We need a holder for a small tachometer stator and its sensor board, which are timed together by turning the holder. Datum: its seat on the motor's rear shield, z rearward.

The shield has a 66 mm bore, 2 mm deep, and three M4 threads on an 83 mm circle at 90°, 210° and 330°. The stator is a glued stack of sheets, 64 mm across, at z 11 to 23, with a tab 5.9 mm wide and 2 mm high at 50°. Its winding heads stand 4.5 mm past each end, out to 27.8 mm radius. The 92 mm board hangs on three spacers with M3 studs, 6 mm long, on 83 mm at 30°, 150° and 270°.

Timing range: at least 8° of shaft angle each way. A 96 mm circle is free. Loads are negligible; it may reach 100 °C. 3,000 a year.

Stator and sensors must keep their angle to each other while both turn against the motor. One flanged tube does that. It is turned from aluminium tube, because all its fits are round and concentric.

The 94 x 7 mm flange turns on a 65.92 mm pilot, 1.8 mm long, so it never bottoms in its bore. Three arc slots, 4.5 mm wide, let the M4 screws travel 10° each way. M3 threads for the spacers run through the full 7 mm between them.

The tube is 71 mm outside and ends at z 24. From there a 64.08 mm bore runs down to a shoulder at z 11, with 0.04 mm all round for glue. Below it the bore narrows to 59 mm: the shoulder supports the sheets and still clears the winding head by 1.7 mm. A 6 mm slot, milled through the tube's wall at 50° and open to the rear, receives the tabs.

The part in CadQuery (millimetres):

```python
"""Tacho carrier."""

import math
import cadquery as cq

EDGE = 0.5  # lead-in chamfers
SLIP = 0.08  # play of a spigot, off its diameter
CLEARANCE = {2.5: 2.9, 3: 3.4, 4: 4.5, 5: 5.5, 8: 9}
CARRIER_PILOT_D = 66
CARRIER_PILOT_L = 2
CARRIER_D, CARRIER_T, CARRIER_TUBE_D, CARRIER_L, CARRIER_BORE = 94, 7, 71, 24, 59
CARRIER_PCD, TIMING_COUNT, TIMING_START, TIMING_ARC = 83, 3, 90, 20
TACHO_D = 64
TACHO_STACK_Z = 11
TAB_ANGLE = 50
TAB_SLOT_W = 6
GLUE = 0.08
SPACER_THREAD_D = 3


def polar(r, angle):
    return r * math.cos(math.radians(angle)), r * math.sin(math.radians(angle))


def bolt_circle(pcd, count, start):
    return [polar(pcd / 2, start + k * 360 / count) for k in range(count)]


def arc_slot(r, width, arc, angle, height):
    """A round-ended slot along an arc, centred on the given angle."""
    inner, outer = r - width / 2, r + width / 2
    start, end = angle - arc / 2, angle + arc / 2

    def tip(at, way):
        (x, y), (dx, dy) = polar(r, at), polar(width / 2, at + way * 90)
        return x + dx, y + dy

    return (
        cq.Workplane("XY")
        .moveTo(*polar(outer, start))
        .threePointArc(polar(outer, angle), polar(outer, end))
        .threePointArc(tip(end, 1), polar(inner, end))
        .threePointArc(polar(inner, angle), polar(inner, start))
        .threePointArc(tip(start, -1), polar(outer, start))
        .close()
        .extrude(height)
    )


pilot_r, flange_r, tube_r = (CARRIER_PILOT_D - SLIP) / 2, CARRIER_D / 2, CARRIER_TUBE_D / 2
seat_r, bore_r = (TACHO_D + GLUE) / 2, CARRIER_BORE / 2
bottom = 0.2 - CARRIER_PILOT_L

CARRIER_OUTSIDE = [
    (pilot_r - EDGE, bottom),
    (pilot_r, bottom + EDGE),
    (pilot_r, 0),
    (flange_r - 2 * EDGE, 0),
    (flange_r, 2 * EDGE),
    (flange_r, CARRIER_T - 2 * EDGE),
    (flange_r - 2 * EDGE, CARRIER_T),
    (tube_r, CARRIER_T),
    (tube_r, CARRIER_L - 2 * EDGE),
    (tube_r - 2 * EDGE, CARRIER_L),
]
CARRIER_INSIDE = [
    (seat_r + EDGE, CARRIER_L),
    (seat_r, CARRIER_L - EDGE),
    (seat_r, TACHO_STACK_Z),
    (bore_r, TACHO_STACK_Z),
    (bore_r, bottom),
]

carrier = (
    cq.Workplane("XZ")
    .polyline(CARRIER_OUTSIDE + CARRIER_INSIDE)
    .close()
    .revolve(360, (0, 0, 0), (0, 1, 0))
)

for k in range(TIMING_COUNT):
    angle = TIMING_START + k * 360 / TIMING_COUNT
    carrier = carrier.cut(arc_slot(CARRIER_PCD / 2, CLEARANCE[4], TIMING_ARC, angle, CARRIER_T))

tab_slot = (
    cq.Workplane("XY")
    .box(CARRIER_TUBE_D - TACHO_D + 2, TAB_SLOT_W, CARRIER_L, centered=(True, True, False))
    .translate((CARRIER_TUBE_D / 2, 0, TACHO_STACK_Z))
    .rotate((0, 0, 0), (0, 0, 1), TAB_ANGLE)
)
carrier = carrier.cut(tab_slot)

spacer_threads = (
    cq.Workplane("XY")
    .pushPoints(bolt_circle(CARRIER_PCD, 3, 30))
    .circle(SPACER_THREAD_D / 2)
    .extrude(CARRIER_T)
)
carrier = carrier.cut(spacer_threads)

result = carrier
```
